Fixed front part of a floor robot's round top, ahead of a hinged lid. It frames the start button and three lamps, and it limits how far the lid opens.

Measured from the robot's centre (x sideways, front −y) and up from the floor of the deck's recess, mm:

- Recess: radius 105.4, 2.4 deep; the top must lie flush.
- Lid: front edge at y −53. Its two hinge tabs, 28 wide at x ±35, turn about an axis at y −60, z −2.1. Their top face is 4.5 from that axis. Hinge pins, 4 across, stick out 3 from each side of a tab and lie, with 0.1 play each way, in saddles open at the top; the panel must hold them down. The lid must rest at 100°.
- A push of 5 N on the open lid acts 165 from the hinge.
- Button: 20 across at (0, −82), with a wider flange below that must be held in.
- Lamp pins: 3 across at x −7, 0 and 7, y −64.
- The deck has 2.4 holes, reached from below, at (±63, −73), (±35, −73) and (0, −99), in wells 5.6 across and 4.6 deep.
- 100,000 a year.

The deck's holes are reached from below, so I mould the panel in ABS as a 2.4 mm plate with five bosses underneath. They stand in the deck's wells and take 2.2 mm tapping screws from below. Their holes stop 1.5 mm under the visible face.

The lid's stop comes from two notches, 28.6 mm wide. A face 4.5 mm from the hinge and turned by 100° meets the top edge 4.5 x (1 − cos 100°) / sin 100° = 5.4 mm ahead of the axis, so the notches end there. The 5 N push becomes 5 x 165 / 5.4 = 153 N, shared by two edges 28 mm long. That is why the stop is the full plate edge and not a small lug. Beside the notches the plate covers 2.7 mm of each hinge pin, which keeps the lid in its saddles.

The button's hole is 20.4 mm, which guides the cap and holds its flange down. A 0.8 mm chamfer softens the rim. The lamp holes are 3.1 mm. The plate ends 1.8 mm short of the lid. The lid's lower front edge, 7 mm behind the axis and 2.1 mm above it, swings up at a radius of 7.31 mm, and the plate's top edge lies 6.88 mm from the axis, which leaves 0.4 mm. With a gap of 1.3 mm the plate's edge would lie at 7.26 mm. The 0.05 mm between them would be less than the hinge's play, so the edges could rub.

The part in FreeCAD (millimetres):

```python
"""Control panel, in its place on the robot: z counts from the ground, and the recess's floor lies at DECK_Z = 74.6."""

import math
import FreeCAD as App
import Part
from FreeCAD import Vector

SHELL = 2.4  # floor, top shell, lid and panel
DRAFT = 0.6
PLAY = 0.2  # between moulded pieces that move or drop in
SMALL_PILOT = 1.7
SMALL_BOSS = 4.6
HEIGHT = 77
DECK_Z = HEIGHT - SHELL
LID_R, LID_FRONT, LID_SWING = 105, -53, 100
HINGE_X = 35
HINGE_Y = -60
HINGE_Z = DECK_Z - 2.1
HINGE_W = 28
PANEL_SCREWS = [(x, -73) for x in (63, HINGE_X, -HINGE_X, -63)] + [(0, -99)]
PANEL_BOSS_Z = 70
BUTTON_AT = (0, -82)
BUTTON_D = 20
LAMPS = [(x, -64) for x in (-7, 0, 7)]


def lean(height):
    """How far a drafted face moves over that height."""
    return height * math.tan(math.radians(DRAFT))


def pegs(places, d, z0, z1, draft=DRAFT):
    """Round posts of diameter d at z0 that narrow toward z1."""
    high = abs(z1 - z0)
    tip = d / 2 - high * math.tan(math.radians(draft))
    way = Vector(0, 0, 1 if z1 > z0 else -1)
    if draft:
        return [Part.makeCone(d / 2, tip, high, Vector(x, y, z0), way) for x, y in places]
    return [Part.makeCylinder(d / 2, high, Vector(x, y, z0), way) for x, y in places]


def pilots(places, d, z0, z1):
    """Cored holes for tapping screws; they have that size 4 mm in."""
    return pegs(places, d + lean(8), z0, z1)


def lead_ins(places, d, z, way, size=0.3):
    """Chamfers the mouths of holes that run from z along way."""
    return pegs(places, d + 2 * size, z, z + way * (size + 0.1), 45)


def deck_disc(y1, z0, z1, r=2):
    """The part of the lid's disc in front of y1, with rounded corners."""
    y = y1 - r
    x = math.sqrt((LID_R - r) ** 2 - y ** 2)
    angle = math.atan2(y, x)
    middle = (angle + math.pi / 2) / 2

    def corner(side):
        front = Vector(side * x, y1, z0)
        mid = Vector(side * (x + r * math.cos(middle)), y + r * math.sin(middle), z0)
        rim = Vector(side * LID_R * math.cos(angle), LID_R * math.sin(angle), z0)
        return front, mid, rim

    right, left = corner(1), corner(-1)
    edges = [
        Part.LineSegment(left[0], right[0]).toShape(),
        Part.Arc(*right).toShape(),
        Part.Arc(right[2], Vector(0, -LID_R, z0), left[2]).toShape(),
        Part.Arc(left[2], left[1], left[0]).toShape(),
    ]
    return Part.Face(Part.Wire(edges)).extrude(Vector(0, 0, z1 - z0))


reach, swing = HEIGHT - HINGE_Z, math.radians(LID_SWING)
stop = reach * (1 - math.cos(swing)) / math.sin(swing)  # the open lid leans on the notches' ends

panel = deck_disc(LID_FRONT - 1.8, DECK_Z, HEIGHT)  # the lid's lower front edge swings up past this one

notch_w = HINGE_W + 2 * 0.3
for x in (HINGE_X, -HINGE_X):
    notch = Part.makeBox(notch_w, LID_FRONT - (HINGE_Y - stop), HEIGHT - DECK_Z + 2,
                         Vector(x - notch_w / 2, HINGE_Y - stop, DECK_Z - 1))
    panel = panel.cut(notch)

panel = panel.multiFuse(pegs(PANEL_SCREWS, SMALL_BOSS + 0.3, DECK_Z, PANEL_BOSS_Z)).removeSplitter()

holes = pilots(PANEL_SCREWS, SMALL_PILOT, PANEL_BOSS_Z, DECK_Z + 0.9)
holes += pegs([BUTTON_AT], BUTTON_D + 2 * PLAY, DECK_Z, HEIGHT, 0)
holes += pegs(LAMPS, 3.1, DECK_Z, HEIGHT, 0)
holes += lead_ins([BUTTON_AT], BUTTON_D + 2 * PLAY, HEIGHT, -1, 0.8)
for hole in holes:
    panel = panel.cut(hole)

result = panel.removeSplitter()
Part.show(result)
```
